- Frame of a small optical encoder: holds bearings, light source and circuit board in line.
- Datum: front face, z = 0, positive to the rear; angles from +x.
- Two bearings 15 × 24 × 5 with a spring between their outer rings, z = 0 to 11.5, put in from the front and bonded.
- Glass disc, 52 diameter, turning at z = 15.5 to 17. Its hub is 17.5 wide from z = 11.5, then 26 wide from z = 14.
- Board, 69 diameter, front face at z = 19.2: M2.5 screws on a 62 circle at 30°, 150° and 270°; two 2.5 m6 dowels, 4 deep, at 0° and 180°. Nothing behind the board holds the dowels.
- Light source, 4.7 diameter, 5.5 long, from z = 7.5, at (0, -21), facing a sensor on the board that bears 0.2 of offset.
- Spring plate on the front: two M3 on a 62 circle at 135° and 315°.
- Up to 100 °C. 6,000 a year.

A cup with posts at several heights is a die casting, here in A380, with only the working faces machined.

The bearing seat is bored to 24.02, a sliding fit for bonding, and ends in a shoulder with a 21.5 hole that the 17.5 hub clears. Front face, bearing seat and emitter hole are cut in one set-up, so the light stays square to the disc. The cup is 55 inside at its rim and narrows a little with its draft, which leaves the disc at least 1.3 mm all round.

Five posts carry the board at z = 19.2, three tapped and two for dowels. The dowels hold the sensor within its 0.2, but only their own grip keeps them in. I ream the holes to 2.48. Heating by 80 K opens them by just 0.002 more than the pins grow, so they stay tight.

Two more posts reach forward to the front face for the spring plate. Their M3 threads are blind, which keeps chips and thread locker away from the disc.

The part in CadQuery (millimetres):

```python
"""Encoder body."""

import math
import cadquery as cq

SLIP = 0.02
LEAD_IN = 0.5
CAST_STOCK = 0.5
DRAFT = 2
CORE_DRAFT = 3
REAMING, REAMER_RUN = 0.2, 0.5  # a reamed hole is drilled so much smaller and deeper
ENCODER_BEARING = (15, 24, 5)  # 6802
ENCODER_SPRING = (19.6, 23.6, 0.3, 1.5)  # free height 2.4
BEARING_PAIR = 2 * ENCODER_BEARING[2] + ENCODER_SPRING[3]
TRACK_RADIUS = 21
DISC_THICKNESS = 1.5
DISC_AT = 15.5
ARRAY, READ_GAP = (7, 7, 1.7), 0.5
BODY_HEIGHT = DISC_AT + DISC_THICKNESS + READ_GAP + ARRAY[2]
BODY_BOSS, BODY_PLATE, BODY_FLOOR, BODY_OD, BODY_ID, BODY_HOLE = 31, 9.5, 13, 61, 55, 21.5
BODY_RIM, BODY_POST, BODY_THREAD, BODY_DRILL = 18.5, 7, 6, 7.5
BOARD_CIRCLE = 62
BOARD_ANGLE = 30
BOARD_DOWEL = (2.5, 6)
BOARD_DOWEL_DEPTH = 4
BOARD_DOWEL_SEAT = BOARD_DOWEL[0] - 0.02  # reamed tight: the dowels stand free in the board, and only their press keeps them in
EMITTER = 4.7
EMITTER_SEAT = 7.5
EMITTER_BOSS = 10
FLEXURE_ANGLE = 45
FLEXURE_BODY_SPAN = 62


def polar(radius, angle):
    return radius * math.cos(math.radians(angle)), radius * math.sin(math.radians(angle))


def lean(depth, draft):
    return depth * math.tan(math.radians(draft))


def circle_of(diameter, count, first=0):
    return [polar(diameter / 2, first + k * 360 / count) for k in range(count)]


def turned(*corners):
    """A round piece, through corners (radius, z) of half its section; a third number rounds that corner."""
    points = [c[:2] for c in corners]
    sketch = cq.Sketch().polygon(points + points[:1])
    for x, y, radius in (c for c in corners if len(c) > 2):
        sketch = sketch.reset().vertices(cq.selectors.NearestToPointSelector((x, y, 0))).fillet(radius)
    return cq.Workplane("XZ").placeSketch(sketch.reset()).revolve(360, (0, 0), (0, 1))


def post(diameter, top, foot, draft=CORE_DRAFT):
    """A drafted boss or core pin, of that diameter at its free end."""
    return turned((0, foot), (diameter / 2 + lean(abs(top - foot), draft), foot), (diameter / 2, top), (0, top))


def drilled(diameter, depth, thread=None, thread_depth=0):
    """A blind hole from z = 0 upward, with the point of a 140 degree drill and its thread."""
    mouth = [(thread / 2, 0), (thread / 2, thread_depth), (diameter / 2, thread_depth)] if thread else [(diameter / 2, 0)]
    return turned((0, 0), *mouth, (diameter / 2, depth), (0, depth + lean(diameter / 2, 20)))


def reamed(diameter, depth, core):
    """A blind hole from z = 0 upward, reamed to that depth in a drilled core hole."""
    return drilled(core, depth + REAMER_RUN, diameter, depth)


def placed(piece, points):
    """Copies of a piece at points (x, y)."""
    return cq.Workplane("XY").pushPoints(points).eachpoint(piece.val())


def from_top(hole):
    """A hole turned over, to go down from the top of the body."""
    return hole.rotate((0, 0, 0), (1, 0, 0), 180).translate((0, 0, BODY_HEIGHT))


def encoder_body_casting():
    """As it leaves the die, parted at the front of its plate."""
    front, top, seat, seat_floor = -CAST_STOCK, BODY_HEIGHT + CAST_STOCK, ENCODER_BEARING[1] / 2 - CAST_STOCK, BEARING_PAIR - CAST_STOCK
    flexures = circle_of(FLEXURE_BODY_SPAN, 2, FLEXURE_ANGLE + 90)
    return (
        turned((seat, front), (BODY_BOSS / 2, front, 0.5), (BODY_BOSS / 2 + lean(BODY_PLATE, DRAFT), BODY_PLATE, 1.5), (BODY_OD / 2 + lean(BODY_RIM - BODY_PLATE, DRAFT), BODY_PLATE),
               (BODY_OD / 2, BODY_RIM, 0.5), (BODY_ID / 2, BODY_RIM, 0.5), (BODY_ID / 2 - lean(BODY_RIM - BODY_FLOOR, CORE_DRAFT), BODY_FLOOR, 1), (BODY_HOLE / 2 - CAST_STOCK, BODY_FLOOR),
               (BODY_HOLE / 2 - CAST_STOCK + 0.2, seat_floor), (seat - lean(seat_floor, CORE_DRAFT), seat_floor))
        .union(placed(post(BODY_POST, top, BODY_PLATE, DRAFT), circle_of(BOARD_CIRCLE, 3, BOARD_ANGLE) + circle_of(BOARD_CIRCLE, 2)))
        .union(placed(post(BODY_POST, front, BODY_PLATE, DRAFT), flexures))
        .union(placed(post(BODY_POST, BODY_FLOOR + 1.5, BODY_PLATE, DRAFT), flexures))
        .union(placed(post(EMITTER_BOSS - 2, EMITTER_SEAT, BODY_PLATE + 1), [(0, -TRACK_RADIUS)]))
    )


seat = (ENCODER_BEARING[1] + SLIP) / 2
body = (
    encoder_body_casting()
    .intersect(cq.Workplane("XY").box(2 * BODY_OD, 2 * BODY_OD, BODY_HEIGHT, centered=(True, True, False)))
    .cut(turned((0, 0), (seat + LEAD_IN, 0), (seat, LEAD_IN), (seat, BEARING_PAIR), (BODY_HOLE / 2, BEARING_PAIR), (BODY_HOLE / 2, BODY_FLOOR), (0, BODY_FLOOR)))
    .cut(placed(drilled(2.5, BODY_DRILL + 1, 3, BODY_THREAD + 1), circle_of(FLEXURE_BODY_SPAN, 2, FLEXURE_ANGLE + 90)))
    .cut(placed(from_top(drilled(2.05, BODY_DRILL, 2.5, BODY_THREAD)), circle_of(BOARD_CIRCLE, 3, BOARD_ANGLE)))
    .cut(placed(from_top(reamed(BOARD_DOWEL_SEAT, BOARD_DOWEL_DEPTH, BOARD_DOWEL[0] - REAMING)), circle_of(BOARD_CIRCLE, 2)))
    .cut(cq.Workplane("XY").center(0, -TRACK_RADIUS).circle((EMITTER + 0.1) / 2).extrude(BODY_HEIGHT))
)

result = body
```
